A tracked slope mower has a cross wall at each end of its engine well, 600 a year. Measured from the machine's middle and the ground, each wall joins 40 mm square rails at ±294, 335 high; cable tubes of 32 mm bore at ±290, 297.5 high; box side plates at ±318 to 323, up to 365 high; and track beams with inner faces at ±454.5, flat from 66 to 148 high. M8 bolts for a tank bracket sit at 345 and 383, 328 high, on the machine's left. The cutting deck, 598 wide here, rises beneath to 255. The upper track runs outside ±450. At the rear wall two cable glands, 29 across flats, are centred at ±132, 368 high. One track may push up with half the machine's weight, 1,540 N at 510. Mud and rain.

The wall is a portal: it has to tie both tracks together and still let the deck through. I cut it from 5 mm S235 by laser and weld it into the chassis. The opening is 624 wide and 262 high, which leaves 13 mm beside the deck and 7 above it. The feet reach the beams from 75 to 140 high, clear of the beams' bends, and higher up the edge stays within 440, at least 10 mm from the track.

Round notches of 40 mm clear the glands' corners. They leave 86 mm of depth, the weakest place: at most 1,540 × 378 N mm over 5 × 86² / 6 mm³, or 94 MPa. Holes of 32 mm continue the cable tubes, and 8 mm holes vent the rails during welding. One cut part serves front and rear, and with bracket holes on both sides it can be welded in either way round.

The model, in CadQuery:

```python
"""Bulkhead."""

import cadquery as cq

SIDES = (-1, 1)  # left, right
CLEAR = {3: 3.4, 4: 4.5, 5: 5.5, 6: 6.6, 8: 9, 10: 11, 12: 13.5}  # clearance holes
PLATE = 5
CHASSIS_TOP = 365
RAIL = 40
RAIL_Y = 294
RAIL_Z = 335
GUSSET_TOP_Y, GUSSET_Y, GUSSET_KNEE_Z = 400, 440, 250
BULKHEAD_FOOT = (75, 140)  # where the bulkhead meets the track beam
ARCH_HALF, RAIL_VENT = 312, 8  # opening for the deck, and vent for welding the rails
DUCT, DUCT_Y = (35, 1.5), 290  # a tube under each rail carries the battery leads
DUCT_Z = RAIL_Z - RAIL / 2 - DUCT[0] / 2
TRACK_Y = 510
BEAM_W = 111
BOX_FLOOR = 262
DECK_ENTRY = (132, 368)
GLAND_NOTCH = 40  # in the bulkhead's top edge, round each of these glands
BRACKET_BOLT_Y = (345, 383)
BRACKET_BOLT_Z = 328

beam = TRACK_Y - BEAM_W / 2
half = [
    (ARCH_HALF, BOX_FLOOR),
    (ARCH_HALF, BULKHEAD_FOOT[0]),
    (beam, BULKHEAD_FOOT[0]),
    (beam, BULKHEAD_FOOT[1]),
    (GUSSET_Y, BULKHEAD_FOOT[1] + 15),
    (GUSSET_Y, GUSSET_KNEE_Z),
    (GUSSET_TOP_Y, CHASSIS_TOP),
]
plate = (
    cq.Workplane("YZ")
    .workplane(offset=-PLATE / 2)
    .polyline(half + [(-y, z) for y, z in reversed(half)])
    .close()
    .extrude(PLATE)
    .edges("|X")
    .filter(lambda e: round(e.Center().z, 3) in (BOX_FLOOR, CHASSIS_TOP))
    .fillet(6)
)
holes = (
    cq.Workplane("YZ")
    .workplane(offset=-PLATE)
    .pushPoints([(s * RAIL_Y, RAIL_Z) for s in SIDES])
    .circle(RAIL_VENT / 2)
    .pushPoints([(s * DUCT_Y, DUCT_Z) for s in SIDES])
    .circle(DUCT[0] / 2 - DUCT[1])
    .pushPoints([(s * y, BRACKET_BOLT_Z) for s in SIDES for y in BRACKET_BOLT_Y])
    .circle(CLEAR[8] / 2)
    .pushPoints([(s * DECK_ENTRY[0], DECK_ENTRY[1]) for s in SIDES])
    .circle(GLAND_NOTCH / 2)
    .extrude(2 * PLATE)
)

result = plate.cut(holes)
```
